Every hobby servo of a six-legged indoor robot sits in one of these holders, 28 a robot and 56 a year, with the shaft toward either end. Measure x from the middle of the 40 × 20 mm case, y along the shaft toward the horn, and z from the mounting face: the shaft lies at x ±10, z 16; the lugs rest at y 8 with M3 screws at x ±24, z 11 and 21; the case ends at y −19; and a 3 mm bearing on the shaft's line, its near end at y −24.9, needs an M3 thread behind it. The mounting face meets horns with a 7.8 mm pilot and four M2 screws on a 16 mm circle, at (±10,0) and, turned 45°, at (0,−12), or a plate with M3 screws at (±24,−12) and (±24,−2); some holders stand on their tail end instead, on M2 screws at x ±10, z 8 and 24. The six at the knees are held by the lugs' screws: a 4 mm shin lies behind the lugs' seats at y 6, with its edge at z 4. The holder turns between cheeks at y ±26 and carries up to 3.2 N·m. Ten holders have no second bearing. Two of them, at the hands, carry only 0.1 kg; at the other eight, at the roots of the legs and arms, the limb tilts the shaft with up to 2 N·m. There a plastic shoe round the case's tail takes this moment; it lies in the corner behind the case, with two 3.9 mm pegs in holes on the shaft's two lines.

With 56 a year in one shape, a laser-cut blank with square bends suits best: 2 mm aluminium 5052, which bends at a 2 mm inside radius without cracking.

The back is the mounting face. Two ears rise from it behind the lugs, 41 mm apart, so the case drops in between them with 0.5 mm a side. The servo's 3.2 N·m pulls them with 3,200/48 = 67 N along their length. The flat back begins 3 mm from the ears' middle plane, so the sheet there bends with 67 × 3/(8 × 2²/6) = 38 MPa. At the roots of the legs and arms, the limb's 2 N·m would bend the two ears alone with 2,000/(2 × 8 × 2²/6) = 188 MPa, about the alloy's yield. Those eight holders must never be used without their shoe, which holds the case's tail to the back and wall.

A wall at the tail carries the second pivot. Its inner face lies at y −21.9, so a 3 mm clinched insert ends exactly at the bearing. The wall's outer face stays 2.1 mm inside the cheek.

All hole groups are mirrored about the middle, and one part serves both hands. Small round reliefs end the ears' bends beside the back's tongue. The pivot holes and those close to the wall's bend are drilled after bending, so that bending can't shift or stretch them.

The part in build123d (millimetres):

```python
"""Cradle."""

import math
from build123d import *

SERVO_OFFSET = 10  # output axis to the middle of the case
LUG_UNDER = 8
LUG_HOLES = (48, 10)
SHEET, BEND_R = 2, 2
GROUP_BORE, GROUP_CIRCLE = 8, 16
M2_CLEAR = 2.2
M3_CLEAR = 3.4
FORK_INSIDE = 52
CHEEK_IN = FORK_INSIDE / 2
CHEEK_OUT = CHEEK_IN + SHEET
BEARING_WIDE = 4
FLANGE_THICK = 0.9
INSERT_D, INSERT_LONG = 4.2, 3
CRADLE_LONG, AXIS_HIGH = 57, 16
WALL_LONG, WALL_HIGH = 42, 27
WALL_IN = -(CHEEK_OUT + FLANGE_THICK - BEARING_WIDE - INSERT_LONG)
EAR_WIDE, EAR_HIGH, EAR_RELIEF = 8, 25.5, 2
WING_FROM, TONGUE_TO = -17, 13
WING_HOLES_Y = (-12, -2)
MIDDLE_GROUP_Y = -12
CRADLE_CORNER = 2.5


def group_holes(turn=0):
    """The four screw holes round a bore."""
    return [(GROUP_CIRCLE / 2 * math.cos(math.radians(turn + 90 * k)), GROUP_CIRCLE / 2 * math.sin(math.radians(turn + 90 * k))) for k in range(4)]


def about(centre, points):
    return [(centre[0] + x, centre[1] + y) for x, y in points]


OUTPUT_GROUPS = [(side * SERVO_OFFSET, 0) for side in (-1, 1)]
BACK_BORES = OUTPUT_GROUPS + [(0, MIDDLE_GROUP_Y)]
BACK_HOLES = [p for centre in OUTPUT_GROUPS for p in about(centre, group_holes())] + about((0, MIDDLE_GROUP_Y), group_holes(45))
WING_HOLES = [(side * LUG_HOLES[0] / 2, y) for side in (-1, 1) for y in WING_HOLES_Y]
PIVOT_HOLES = [(side * SERVO_OFFSET, AXIS_HIGH) for side in (-1, 1)]
WALL_HOLES = [p for centre in PIVOT_HOLES for p in about(centre, group_holes())]
EAR_HOLES = [(side * LUG_HOLES[0] / 2, AXIS_HIGH + up * LUG_HOLES[1] / 2) for side in (-1, 1) for up in (-1, 1)]
EAR_X = (CRADLE_LONG - EAR_WIDE) / 2
EAR_BEND_Y = LUG_UNDER - SHEET - BEND_R
WALL_BEND_Y = WALL_IN + BEND_R
TONGUE_LONG = CRADLE_LONG - 2 * (EAR_WIDE + EAR_RELIEF)


def bend_section(centre, toward):
    """The section of a square bend about its centre; toward gives the quarter in which it lies."""
    with BuildSketch(mode=Mode.PRIVATE) as section:
        with Locations(centre):
            Circle(BEND_R + SHEET)
            Circle(BEND_R, mode=Mode.SUBTRACT)
            Rectangle(BEND_R + SHEET, BEND_R + SHEET, align=tuple(Align.MIN if t > 0 else Align.MAX for t in toward), mode=Mode.INTERSECT)
    return section.sketch


def cradle_back():
    """The flat back of the cradle between its bends, without holes."""
    with BuildSketch(mode=Mode.PRIVATE) as back:
        with Locations((0, WING_FROM)):
            Rectangle(CRADLE_LONG, EAR_BEND_Y - WING_FROM, align=(Align.CENTER, Align.MIN))
        fillet(back.vertices().group_by(Axis.Y)[0], CRADLE_CORNER)
        with Locations((0, WALL_BEND_Y)):
            Rectangle(WALL_LONG, WING_FROM - WALL_BEND_Y, align=(Align.CENTER, Align.MIN))
            Rectangle(TONGUE_LONG, TONGUE_TO - WALL_BEND_Y, align=(Align.CENTER, Align.MIN))
        fillet(back.vertices().group_by(Axis.Y)[-1], CRADLE_CORNER)
        with Locations(*[(side * (TONGUE_LONG + EAR_RELIEF) / 2, EAR_BEND_Y) for side in (-1, 1)]):
            Circle(EAR_RELIEF / 2, mode=Mode.SUBTRACT)
    return back.sketch


spring_line = SHEET + BEND_R
with BuildPart() as cradle:
    with BuildSketch():
        add(cradle_back())
        with Locations(*BACK_BORES):
            Circle(GROUP_BORE / 2, mode=Mode.SUBTRACT)
        with Locations(*BACK_HOLES):
            Circle(M2_CLEAR / 2, mode=Mode.SUBTRACT)
        with Locations(*WING_HOLES):
            Circle(M3_CLEAR / 2, mode=Mode.SUBTRACT)
    extrude(amount=SHEET)
    # wall that carries the idler pivot
    with BuildSketch(Plane.YZ):
        add(bend_section((WALL_BEND_Y, spring_line), (-1, -1)))
    extrude(amount=WALL_LONG / 2, both=True)
    with BuildSketch(Plane.XZ.offset(-WALL_IN)) as wall:
        with Locations((0, spring_line)):
            Rectangle(WALL_LONG, WALL_HIGH - spring_line, align=(Align.CENTER, Align.MIN))
        fillet(wall.vertices().group_by(Axis.Y)[-1], CRADLE_CORNER)
        with Locations(*PIVOT_HOLES):
            Circle(INSERT_D / 2, mode=Mode.SUBTRACT)
        with Locations(*WALL_HOLES):
            Circle(M2_CLEAR / 2, mode=Mode.SUBTRACT)
    extrude(amount=SHEET)
    # ears for the servo's lugs
    with BuildSketch(Plane.YZ.offset(-EAR_X), Plane.YZ.offset(EAR_X)):
        add(bend_section((EAR_BEND_Y, spring_line), (1, -1)))
    extrude(amount=EAR_WIDE / 2, both=True)
    with BuildSketch(Plane.XZ.offset(-LUG_UNDER)) as ears:
        with Locations((-EAR_X, spring_line), (EAR_X, spring_line)):
            Rectangle(EAR_WIDE, EAR_HIGH - spring_line, align=(Align.CENTER, Align.MIN))
        fillet(ears.vertices().group_by(Axis.Y)[-1], CRADLE_CORNER)
        with Locations(*EAR_HOLES):
            Circle(M3_CLEAR / 2, mode=Mode.SUBTRACT)
    extrude(amount=SHEET)

result = cradle.part
```
